A grooved wheel rolls on a 12 mm steel wire. It needs a side flange on its outer face that keeps the wire from climbing out and doesn't scratch its zinc. From the axle, the hub has a spigot of radius 31, 14 long, and a flat face with six M4 threads on a 75 mm circle. The groove's edge is at radius 56, level with that face and 16 mm from the wheel's middle. Below the wheel, a roller carriage reaches 25 mm to each side of the middle and comes within 73 mm of the axle, or 70 when it rocks by its full 5 degrees. The heads of its M2.5 cap screws reach 27.5 mm and come within 76 mm of the axle, or 72 rocked. The flange must not touch any of it. In a side wind the wire may push outward with 300 N at radius 65. Sun and rain; 24 a year.

Acetal slides on the wire without marking it, takes up little water and turns well, so the flange is turned from it and its pockets are milled. Sunlight ages acetal, so the flange counts as a wearing part.

Its inner face lies flat on the hub up to the groove's edge, then dishes outward by 13 mm. That guides a climbing wire back and leaves 29 mm or more from the wheel's middle at radius 69 and beyond, clear of the roller carriage's 25. The rim is at radius 74, 18 mm past the groove's edge.

The carriage's screw heads, at 27.5, set the dish's depth. They pass 2 mm outside the rim while the carriage is level. Fully rocked, they dip to radius 72, where a dish of 11 mm would put the flange's face at 28. That 0.5 mm is too little once the tread squeezes and tolerances add up. With 13 mm the face stands at 29.9 there, which leaves 2.4 mm, and still 2.1 if the heads come 1 mm nearer to the axle. The rim moves out with the dish and keeps its thickness, so the flange is 19 wide.

The disc is 11 thick. Six pockets take it down to a 5 mm web where the screws sit, and 9 mm ribs between them keep it stiff. Taken on one rib and 43 mm of web, 300 N bends the section beside the screws to about 28 MPa, under half of acetal's yield. The tilt pulls the worst M4 with roughly 220 N.

The bore centres on the spigot. The web also has two 5.2 mm holes.

The model, in CadQuery:

```python
"""Wheel flange. z = 0 is its face on the hub, 16 mm from the wheel's middle; z runs outward along the axle."""

import math
import cadquery as cq


def polar(r, angle):
    return r * math.cos(math.radians(angle)), r * math.sin(math.radians(angle))


def ring(d, count, start=0):
    return [polar(d / 2, start + 360 * k / count) for k in range(count)]


CLEAR = {2.5: 2.9, 3: 3.4, 4: 4.5, 5: 5.5, 6: 6.6}
LEAD_IN = 0.5
WHEEL_R, TREAD_R, GROOVE_R, FLANK, TREAD_HALF = 74, 46, 8, 37, 16
BOSS_R = 31
FLANGE_W, FLANGE_WEB, DISH_FLOOR, POCKET_R, RIB_W, RIBS = 19, 5, 11, 52, 9, 6  # the width also places the rim's inner face, clear of the carriage's screw heads
FLANGE_SCREWS = ring(75, RIBS, 30)
FLANGE_HOLES = [polar(44, 120 + side * 11) for side in (-1, 1)]

VEE_R = TREAD_R - GROOVE_R * (1 / math.cos(math.radians(FLANK)) - 1)
TREAD_EDGE = round(VEE_R + TREAD_HALF * math.tan(math.radians(FLANK)))


def flange_section(bore):
    # rim corners as (r, z, rounding)
    rim = [
        (WHEEL_R - 5, FLANGE_W - 6, 3),
        (WHEEL_R, FLANGE_W - 4.5, 1.5),
        (WHEEL_R, FLANGE_W, 2),
        (WHEEL_R - 10, FLANGE_W, 4),
        (TREAD_EDGE, DISH_FLOOR, 3),
    ]
    points = [
        (bore, LEAD_IN),
        (bore + LEAD_IN, 0),
        (TREAD_EDGE, 0),
        *[(r, z) for r, z, _ in rim],
        (bore, DISH_FLOOR),
    ]
    section = cq.Sketch().polygon([*points, points[0]])
    for r, z, rounding in rim:
        corner = cq.selectors.NearestToPointSelector((r, z, 0))
        section = section.reset().vertices(corner).fillet(rounding)
    return section.reset()


def flange(bore, holes):
    web = cq.Workplane("XY", origin=(0, 0, FLANGE_WEB))
    depth = DISH_FLOOR - FLANGE_WEB

    ribs = (
        web.polarArray(POCKET_R, 0, 360, RIBS)
        .rect(2 * (POCKET_R - bore + 1), RIB_W)
        .extrude(depth)
    )
    pockets = (
        web.circle(POCKET_R)
        .extrude(depth)
        .cut(ribs)
        .edges("|Z")
        .filter(lambda e: math.hypot(e.Center().x, e.Center().y) > POCKET_R - 1)
        .fillet(3.5)
    )

    return (
        cq.Workplane("XZ")
        .placeSketch(flange_section(bore))
        .revolve(360, (0, 0, 0), (0, 1, 0))
        .cut(pockets)
        .copyWorkplane(web)
        .pushPoints(holes)
        .hole(CLEAR[4], FLANGE_WEB)
        .copyWorkplane(web)
        .pushPoints(FLANGE_HOLES)
        .hole(5.2, FLANGE_WEB)
    )


result = flange(BOSS_R, FLANGE_SCREWS)
```
